The battery of a small quadcopter is held on a flat deck by a hook-and-loop strap. One rail on each side of the pack gives the strap something to pass under. Design the rail.

Datum: the deck's surface, midway between two M2 threads that lie 41 mm apart, fore and aft. The screws have button heads 3.7 mm across. The strap is 15 mm wide and 1 mm thick, and runs across the rail 1.5 mm behind the middle. Owners thread it by hand. The pack's flank is 4.5 mm inboard of the rail's centreline.

The 92 g pack pulls with four times its weight, 3.6 N; assume that one rail takes it all. Owners also draw the strap tight and leave it so. Outdoor use; 20,000 a year.

This is a small bridge under a lasting pull. A plastic one would creep, so I take aluminium 7075-T6, milled from bar in two set-ups. Tumbling then rounds the edges that would saw at the strap, and anodising protects it outdoors.

The passage is 2.6 mm high, enough to thread a 1 mm strap, and 28.6 mm long at its roof. The beam over it is 3 mm wide and 2.6 mm deep. At 3.6 N in the middle of 41 mm it sees 3.6 x 41 / 4 / 3.4 = 11 MPa, so hand tightening has ample reserve.

The feet widen to 4.8 mm to carry the 3.7 mm heads, and are 2.8 mm high. Sloping legs at 45 degrees join them to the beam, whose top is 5.2 mm above the deck. The upper slope starts 2.6 mm from the screw, clear of its head.

CAD program (build123d, mm):

```python
"""Strap rail."""

import math
from build123d import *

M2_CLEAR = 2.2
RAIL_SPAN = 41.0
RAIL_W, RAIL_FOOT_W, RAIL_END, RAIL_FOOT_H, RAIL_H, RAIL_GAP = 3.0, 4.8, 2.5, 2.8, 5.2, 2.6
RAIL_RAMP, RAIL_ARCH = 2.6, 3.6  # from a screw to where the upper and the lower slope start
SIDE = Plane.YZ  # outlines in (y, z), raised along x


def whole(half):
    """The closed outline of which this is the right half."""
    return [*half, *[(-p[0], *p[1:]) for p in reversed(half)]]


def joined(runs):
    """A wire of arcs (start, middle, end) and sharp corners (point,), with straight lines between them."""
    edges = []
    for run, following in zip(runs, runs[1:] + runs[:1]):
        if len(run) == 3:
            edges.append(Edge.make_three_point_arc(*run))
        edges.append(Edge.make_line(run[-1], following[0]))
    return Wire(edges)


def outline(corners, grow=0.0):
    """The wire through corners, moved outward by grow."""
    if sum(a[0] * b[1] - b[0] * a[1] for a, b in zip(corners, corners[1:] + corners[:1])) < 0:
        corners = corners[::-1]
    points, runs = [Vector(*c[:2]) for c in corners], []
    for k, (corner, point) in enumerate(zip(corners, points)):
        into, out = (point - points[k - 1]).normalized(), (points[(k + 1) % len(points)] - point).normalized()
        turn = math.atan2(into.cross(out).Z, into.dot(out))
        outward = Vector(into.Y + out.Y, -into.X - out.X).normalized()
        point += outward * (grow / math.cos(turn / 2))
        if len(corner) > 2 and corner[2]:
            radius = math.copysign(corner[2], turn) + grow
            leg = radius * math.tan(turn / 2)
            runs.append((point - into * leg, point - outward * (radius / math.cos(turn / 2) - radius), point + out * leg))
        else:
            runs.append((point,))
    return joined(runs)


def rail_plan():
    foot, waist, screw = RAIL_FOOT_W / 2, RAIL_W / 2, RAIL_SPAN / 2
    end = [(foot - 0.9, screw + RAIL_END), (foot, screw + RAIL_END - 0.9), (foot, screw - RAIL_RAMP), (waist, screw - RAIL_RAMP - 2.6, 2.5)]
    return whole([(p[0], -p[1], *p[2:]) for p in end] + end[::-1])


screw = RAIL_SPAN / 2
with BuildPart() as rail:
    with BuildSketch():
        add(Face(outline(rail_plan())))
    extrude(amount=RAIL_H)
    with BuildSketch(SIDE):
        Polygon(*whole([(screw - RAIL_ARCH, 0), (screw + 4, 0), (screw + 4, RAIL_FOOT_H), (screw - RAIL_RAMP, RAIL_FOOT_H),
                        (screw - RAIL_RAMP - RAIL_H + RAIL_FOOT_H, RAIL_H)])[:-1], (RAIL_ARCH - screw, 0), (RAIL_ARCH + RAIL_GAP - screw, RAIL_GAP),
                (screw - RAIL_ARCH - RAIL_GAP, RAIL_GAP), align=None)
    extrude(amount=RAIL_FOOT_W, both=True, mode=Mode.INTERSECT)
    with Locations((0, screw), (0, -screw)):
        Hole(M2_CLEAR / 2)

result = rail.part
```
